- Job: press a friction stack together with about 490 N, in the brake of a robot's large joint.
- It has 1.1 mm of height, between a bronze washer of 42 mm outside diameter and a circlip on the shaft.
- The shaft through it measures 28.02 mm. The circlip reaches only a little beyond the shaft, so it can bear on the inner edge alone.
- The stack's thickness varies by ±0.1 mm, and wears. The force should hardly change with it, since it sets the torque at which the brake slips.
- It turns with the shaft at up to 2,020 rpm, dry, and must not need adjusting.
- Two in each arm, 2,000 a year.

A coil spring doesn't fit in 1.1 mm, so this is a single disc spring, blanked from 0.75 mm spring steel and pressed into a cone 1.15 mm high.

The ratio of cone to thickness, 1.53, is chosen for a nearly level force curve. Fitted, the disc is pressed down by 0.8 mm, and the disc-spring formula gives 490 N. At 1.0 or 1.2 mm of height it still gives 495 or 480 N, so wear and tolerances hardly touch the slip torque. A flatter cone would give a force that climbs with every tenth.

The outside is 42 mm, level with the washer's edge, so the force enters the stack at its rim. The bore is 28.3 mm, which leaves 0.14 mm round the shaft, and its inner edge bears on the circlip. After pressing it is tumbled, as sharp edges would start cracks. Then it is hardened and tempered to 42 to 52 HRC: fitted, its inner edge bears about 1,350 N/mm², under which soft steel would stay flattened and lose its force.

The model, in build123d:

```python
"""Shoulder brake spring. As pressed, and so drawn into washer and circlip. Fitted, it gives 490 N, on the level part of its curve, so that
0.1 in the stack changes that by 3% at most. On dry bronze (friction 0.3 to 0.45) the steel star between the stack's two washers slips at 5.2 to 7.8 N m:
over 1.5 times the joint's peak torque, taken at the motor shaft, and under what the gear bears for a moment. Star and washers go in degreased."""

from dataclasses import dataclass
from math import acos, pi, radians, sin, sqrt, tan
from build123d import *

UPPER_OFFSET = 176  # sideways from the base axis
WALL = 4
PORT_STEP = 0.8  # a side port's radius is so much under its housing's
RING_WALL = 2
GEAR_RATIO, GEAR_EFFICIENCY = 101, 0.8
MOTOR_EMF = 30.5  # volts between phases at top speed, of the 34 that a 48 V bridge gives
GEAR_SCREWS = 12
END_TURN = 5
BEARING_W = 7
TUBE_SEAL_W = 5
BRAKE_AT, WASHER_T, STAR_T = 10.5, 1, 2
DISC_AT = BRAKE_AT + 2 * WASHER_T + STAR_T
STAR_PLAY = 0.3
SPIGOT_R = 41


@dataclass(frozen=True)
class Shaft:
    """The motor shaft's diameters, and what sits on its rear end"""
    name: str
    bore: float
    tube: float
    passage: float
    front: tuple  # bearing: name, bore, outside
    rear: tuple
    steady: tuple  # bearing between the encoder rings, with its width
    preload: int  # newtons, more than the gear's thrust
    seal: float
    tube_seal: float
    rotor: float
    brake: float
    groove: float
    clip_t: float
    cam_screw: tuple
    pin_r: float
    board_r: float
    board_screw_r: float
    output_poles: tuple  # reader, pole pairs of the master track, length of a pair
    motor_poles: tuple
    sockets: tuple  # on the board: power from the wire tube, all from the port, to the motor, data and earth from the wire tube

    cam_screw_r = property(lambda s: (s.bore + s.front[1]) / 4)
    output_track = property(lambda s: s.output_poles[1] * s.output_poles[2] / (2 * pi))
    motor_track = property(lambda s: s.motor_poles[1] * s.motor_poles[2] / (2 * pi))
    motor_ring_r = property(lambda s: round(s.motor_track + 1.5))
    board_flat = property(lambda s: s.board_r - 3.5)
    flats = property(lambda s: s.groove - 0.2)
    friction_d = property(lambda s: s.brake + 14)


LARGE = Shaft("Large", bore=23, tube=22, passage=19, front=("6807", 35, 47), rear=("6806", 30, 42), steady=("6707", 35, 44, 5), preload=260, seal=42, tube_seal=40,
              rotor=40, brake=28, groove=26.6, clip_t=1.5, cam_screw=(3, 10), pin_r=29, board_r=46, board_screw_r=39,
              output_poles=("iC-MU150", 32, 3), motor_poles=("AS5304", 38, 4), sockets=((-3, -35), (28, 20), (37.5, -12.5), (-13, -34)))


@dataclass(frozen=True)
class Joint:
    """One size of joint module. Its origin is where its axis meets the side port's; the cap lies toward +z, the port toward +x."""
    name: str
    radius: float
    out: float  # origin to the output's seam
    port: float  # origin to the port's seam
    band: float  # width of the flat ring
    blend: tuple  # of the port into the barrel: at the crotch, and more toward the flanks
    rim: tuple  # the cap's seat: height on the axis, slant
    cap: tuple  # top, crown, corner radius
    pillar_r: float  # of the cap's screws
    pillars: tuple  # angle of each, and the length of the pillar under it
    plate_angles: tuple
    gear_phase: float
    shaft: Shaft
    gear: int
    gear_face: float
    gear_d: float
    gear_pcd: float
    spline_d: float
    spline_pcd: float
    spline_w: float
    cross_w: float
    brim: float
    pitch_d: float
    screw: int
    gear_screw: int
    output_screw: int
    flange_t: float
    seal_w: float
    stator: tuple  # outside, bore, stack
    clamp: tuple  # radius of the V rim, radius of the screws, seat of their heads, their length
    disc: tuple  # the brake's spring: strip, height of its cone, fitted height
    grams: tuple  # stator, rotor, and the gear's five parts
    drive: tuple  # N m without end and at the controller's limit, degrees a second

    front = property(lambda j: j.band / 2 - j.out)
    cross_at = property(lambda j: j.gear_face + j.spline_w + 1)
    shoulder = property(lambda j: j.cross_at + j.cross_w + j.brim)
    floor = property(lambda j: j.cross_at + j.gear_screw)
    stack_at = property(lambda j: j.shoulder + BEARING_W + 1.5 + END_TURN)
    seat = property(lambda j: j.stack_at + j.stator[2] + END_TURN + 0.5)
    nose = property(lambda j: j.gear_face + TUBE_SEAL_W + 8)
    sleeve_r = property(lambda j: j.stator[0] / 2 + WALL)
    plate_screw_r = property(lambda j: j.stator[0] / 2 + 3.5)
    neck_r = property(lambda j: j.spline_d / 2 + 2.5)
    race_r = property(lambda j: (j.gear_pcd + j.spline_pcd) / 4)
    port_r = property(lambda j: j.radius - PORT_STEP)
    port_web = property(lambda j: 7 if j.clamp else 5)  # takes the arm's moment from the flange's neck to the wall
    port_bore = property(lambda j: j.neck_r - 6 if j.clamp else SPIGOT_R - 8)
    clamp_r = property(lambda j: j.radius - RING_WALL)
    gear_angles = property(lambda j: spaced(GEAR_SCREWS, j.gear_phase))
    pillar_angles = property(lambda j: [angle for angle, _ in j.pillars])
    clip_at = property(lambda j: DISC_AT + j.disc[2])
    motor_torque = property(lambda j: j.drive[0] / GEAR_RATIO / GEAR_EFFICIENCY)
    motor_amps = property(lambda j: round(j.motor_torque * radians(j.drive[2]) * GEAR_RATIO / sqrt(3) / MOTOR_EMF, 1))


SHOULDER = Joint("Shoulder", radius=74, out=88, port=UPPER_OFFSET - 88, band=15, blend=(2, 20), rim=(54.5, 16), cap=(86, 3, 13), pillar_r=66,
                 pillars=((30, 60), (90, 55), (150, 50), (210, 50), (270, 55), (330, 60)), plate_angles=(30, 150, 210, 330), gear_phase=15,
                 shaft=LARGE, gear=32, gear_face=-76, gear_d=142, gear_pcd=132, spline_d=110, spline_pcd=100, spline_w=14, cross_w=23.4,
                 brim=3.6, pitch_d=81.3, screw=5, gear_screw=40, output_screw=25, flange_t=5, seal_w=6, stator=(94, 58, 34), clamp=(61, 66.5, 7, 20),
                 disc=(0.75, 1.15, 1.1), grams=(1150, 330, 230, 450, 480, 960, 980), drive=(280, 330, 120))


def spaced(count, first=0):
    return [first + k * 360 / count for k in range(count)]


def eased(points):
    """A closed outline's corners as (start, middle of the arc or None, end). A third number rounds a corner, or chamfers it if negative."""
    out = []
    for before, corner, after in zip([points[-1], *points], points, [*points[1:], points[0]]):
        at, size = Vector(corner[:2]), corner[2] if len(corner) > 2 else 0
        u, v = (Vector(before[:2]) - at).normalized(), (Vector(after[:2]) - at).normalized()
        half = acos(min(1, max(-1, u.dot(v)))) / 2
        leg = size / tan(half) if size > 0 else -size
        middle = at + (u + v).normalized() * (size / sin(half) - size) if size > 0 else None
        out.append((at + u * leg, middle, at + v * leg))
    return out


def outline(points, plane=Plane.XZ):
    corners = eased(points)
    with BuildSketch(plane) as sketch:
        with BuildLine():
            for (start, middle, end), following in zip(corners, [*corners[1:], corners[0]]):
                if middle is not None:
                    ThreePointArc(start, middle, end)
                elif (end - start).length > 1e-6:
                    Line(start, end)
                if (following[0] - end).length > 1e-6:
                    Line(end, following[0])
        make_face()
    return sketch.sketch


def disc_spring_profile(j):
    (strip, cone, _), bore, outside = j.disc, (j.shaft.brake + STAR_PLAY) / 2, j.shaft.friction_d / 2
    return [(bore, cone), (outside, 0), (outside, strip), (bore, cone + strip)]


j = SHOULDER
profile = disc_spring_profile(j)

with BuildPart() as part:
    revolve(outline(profile), Axis.Z)

result = part.part
```
